Near the exit of a progressive die, the rear edge of a 1.5 mm steel strip needs a support whose top is 35 mm above the die plate. Take the middle lifter as the datum, with x against the feed and y to the rear.

Three sprung lifters, 15.96 mm in diameter, slide in the support at x = -81, 0 and 111. Their 19.5 mm heads stop against its underside. Each carries a 24 mm spool whose lower flange, 3 mm thick, must sink below the top face with some travel to spare. Two 10 mm pilots come down through the strip at (-56, -23) and (52, -23). The strip's edge is at y = -8.5, and a stripper presses on the strip with at most 28.7 kN. Neighbours leave x -131 to 149 and y -35 to 36, where the stripper's guide pins dip 8 mm below the top face. Everything is oily. One rail a year.

This is a support and a guide with no cutting edge, so pre-hardened 42CrMo4 is hard enough and needs no quench that could move the bores. The bar is milled to 260 × 68 × 35 mm and ground. The lifter bores and dowel holes are reamed in one holding, which keeps their spacing.

The 16 mm bores guide the lifters with 0.04 mm of play over 30.5 mm of height. Above that each opens into a pocket 26 mm wide and 4.5 mm deep: 3 mm for the spool's flange and 1.5 mm to spare. The pilots get 10.2 mm holes, so they locate the strip and not the rail.

The rail reaches 25.5 mm in under the strip's edge. Two M10 screws hold it, with their heads sunk 2 mm below the face. Two 10 mm dowels stand 235 mm apart, which fixes its angle well.

The part in CadQuery (millimetres):

```python
"""Exit rear rail.

x and y run from the die's centre lines, and z from the rail's underside. The middle lifter, the brief's datum, stands at (-377, 161).
"""

import cadquery as cq

PRESS_FIT = 0.02
STRIP_W = 305
PITCH = 108
FIRST_STATION = 545
CLEARANCE = 0.1  # a side, round a pilot


def station(n):
    return FIRST_STATION - (n - 1) * PITCH


REAR_PILOT = (-6, 138)
PILOT_D = 10
PILOTS = [(station(n) + REAR_PILOT[0], REAR_PILOT[1]) for n in (9, 10)]
DIE_T = 35
BLOCK_Y = 195
RAIL_Y = 127
FORM_SEAM, SEAM_GAP = -229, 2
X0, X1 = -490, FORM_SEAM - SEAM_GAP / 2

# M10 screws, 10 mm dowels
screws = [(-418, 176), (-322, 176)]
dowels = [(-478, 183), (-243, 182)]

LIFTER_D = 16
LIFTER_Y = (STRIP_W + LIFTER_D) / 2 + 0.5
LIFTERS = [(x, LIFTER_Y) for x in (-458, -377, -266)]
SPOOL_D = 24
SPOOL_FLANGE = 3
SPOOL_POCKET = SPOOL_D + 2
LIFTER_OVERTRAVEL = 1.5  # left under a spool in the shut die
SPOOL_POCKET_DEPTH = SPOOL_FLANGE + LIFTER_OVERTRAVEL
METRIC = {10: (1.5, 11, 16, 8, 18)}
SINK = 2  # heads lie so far under the face
SEAT_R = 0.75

block = cq.Workplane(origin=(X0, RAIL_Y, 0)).box(X1 - X0, BLOCK_Y - RAIL_Y, DIE_T, centered=False)

# Screw holes, with round corners at the floors of their seats
block = (
    block.faces(">Z").workplane(origin=(0, 0, 0))
    .pushPoints(screws)
    .cboreHole(METRIC[10][1], METRIC[10][4], 10 + SINK)
    .edges(cq.selectors.RadiusNthSelector(-1)).edges("<Z")
    .fillet(SEAT_R)
)

# Lifter holes and spool pockets
block = (
    block.faces(">Z").workplane(origin=(0, 0, 0))
    .pushPoints(LIFTERS)
    .cboreHole(LIFTER_D, SPOOL_POCKET, SPOOL_POCKET_DEPTH)
    .edges(cq.selectors.RadiusNthSelector(-1)).edges("<Z")
    .fillet(SEAT_R)
)

# Dowel and pilot holes
result = (
    block.faces(">Z").workplane(origin=(0, 0, 0))
    .pushPoints(dowels).hole(10 + PRESS_FIT)
    .faces(">Z").workplane(origin=(0, 0, 0))
    .pushPoints(PILOTS).hole(PILOT_D + 2 * CLEARANCE)
)
```
